- Receives a drone's removable arm and joins it to the body.
- Datum: centre of the joint face; +x points out along the arm.
- Arm plug: 60 mm across, 63 mm long, with a 71 mm shoulder that stops at x = 0. It seals with an O-ring 59 × 2 mm.
- Body: a tubular stub, 69.8 mm inside and 71 mm outside, that ends at x = -0.8. A rib supports the tail from below.
- Latch plates above and below: M3 screws at x = -4.8 and -23, pull 150 N each.
- A 3 mm pin at x = -23, on the +y side, keys the plug.
- Electrical receptacle: body 26 × 13 mm, screws 36 mm apart, must float 0.5 mm. Its seat lies 12 mm beyond the plug's end.
- Load: 71 N m bending.
- 1,200 a year, used outdoors.

Bore and shoulder must be true to each other, so this is a turned part, in 6061-T6. The end wall is milled afterwards, and the side holes are made in a jig.

The bore is 60.1 mm, which gives the plug 0.1 mm of play. The plug turns 71 N m into a pair of forces about 55 mm apart, 1.3 kN each. If the rib gave no help, the 1 mm wall behind the stub would see about 14 MPa.

Outside, two rings of 69.5 mm fill the stub and give the latch screws their thread. Between them the metal is turned down to the 62.1 mm tube. A 0.8 mm collar stops the socket against the stub.

A recess 65 mm wide and 1.7 mm deep squeezes the 2 mm O-ring, while the metal faces still meet. The 3 mm end wall has a window with room for the floating receptacle. Two 18 mm holes let out the air that the plug pushes ahead of it.

The model, in build123d:

```python
"""Arm socket. The guide pin stands at +y; for an anticlockwise rotor socket and spigot are bonded in half a turn round, so the hands don't swap."""

from build123d import *

UP = (Align.CENTER, Align.CENTER, Align.MIN)
BOND = 0.2  # spare room round the receptacle, beyond its float
LEAD_IN = 0.4
THICK = 3
WALL = 0.6  # of the body's stub
ROOT_D = 71
COLLAR = 0.8  # of socket and spigot: the shells butt on it
KEEPER_HOLES = (-4.2, 14)
KEEPER_X = -9
KEEPER_SCREWS_X = [KEEPER_X - x for x in KEEPER_HOLES]
PLUG_D = 60
PLUG_PLAY = 0.1
PLUG_WALL = 1
STUB_PLAY = 0.3
SOCKET_LAND_D = ROOT_D - 2 * WALL - STUB_PLAY
RING_W = 6
SOCKET_L = 78
SOCKET_VENT_D = 18
SOCKET_VENT_Z = 19
SEAL_SQUEEZED = 1.7
SEAL_SEAT_D = 65
GUIDE_D = 3
GUIDE_X = KEEPER_SCREWS_X[1]
XT90 = (26, 13, 11, 4.5)
CONNECTOR_R = 3.2
CONNECTOR_EAR = 10
FLOAT = 0.5


def connector_screws(size):
    return [(side * (size[0] + CONNECTOR_EAR) / 2, 0) for side in (1, -1)]


def connector_window(size, play):
    """Length, width and corner radius of the cut-out for a connector's body."""
    return size[0] + 2 * play, size[1] + 2 * play, CONNECTOR_R


SOCKET_BORE = PLUG_D + PLUG_PLAY
SOCKET_TUBE_D = SOCKET_BORE + 2 * PLUG_WALL
SOCKET_GROOVE = (KEEPER_SCREWS_X[1] + RING_W / 2, KEEPER_SCREWS_X[0] - RING_W / 2)  # between its two rings
SOCKET_RING_X = KEEPER_SCREWS_X[1] - RING_W / 2 - LEAD_IN
SOCKET_OUTSIDE = [  # diameter, x; from the tail
    (SOCKET_TUBE_D - 2 * LEAD_IN, -SOCKET_L), (SOCKET_TUBE_D, LEAD_IN - SOCKET_L), (SOCKET_TUBE_D, SOCKET_RING_X), (SOCKET_LAND_D - 2 * LEAD_IN, SOCKET_RING_X),
    (SOCKET_LAND_D, SOCKET_RING_X + LEAD_IN), (SOCKET_LAND_D, -COLLAR), (ROOT_D, -COLLAR), (ROOT_D, 0)]
SOCKET_INSIDE = [  # from the mouth
    (SEAL_SEAT_D, 0), (SEAL_SEAT_D, -SEAL_SQUEEZED), (SOCKET_BORE + 3 * LEAD_IN, -SEAL_SQUEEZED), (SOCKET_BORE, -SEAL_SQUEEZED - 1), (SOCKET_BORE, THICK - SOCKET_L)]

with BuildPart() as socket:
    with BuildSketch():
        Polygon(*[(x, d / 2) for d, x in SOCKET_OUTSIDE + SOCKET_INSIDE], (THICK - SOCKET_L, 0), (-SOCKET_L, 0), align=None)
        with Locations((SOCKET_GROOVE[0], SOCKET_TUBE_D / 2)):
            Rectangle(SOCKET_GROOVE[1] - SOCKET_GROOVE[0], RING_W, align=Align.MIN, mode=Mode.SUBTRACT)
    revolve(axis=Axis.X)
    with BuildSketch(Plane.YZ.offset(-SOCKET_L)):
        RectangleRounded(*connector_window(XT90, FLOAT + BOND))
        with Locations(*connector_screws(XT90)):
            Circle(3 / 2)  # M3
        with Locations((0, SOCKET_VENT_Z), (0, -SOCKET_VENT_Z)):  # the plug pushes the air out here
            Circle(SOCKET_VENT_D / 2)
    extrude(amount=THICK, mode=Mode.SUBTRACT)
    with Locations(*[(x, 0, 0) for x in KEEPER_SCREWS_X]):
        Cylinder(3 / 2, ROOT_D, mode=Mode.SUBTRACT)  # M3
    with Locations(Location((GUIDE_X, 0, 0), (-90, 0, 0))):
        Cylinder((GUIDE_D - 0.02) / 2, ROOT_D, align=UP, mode=Mode.SUBTRACT)

result = socket.part
```
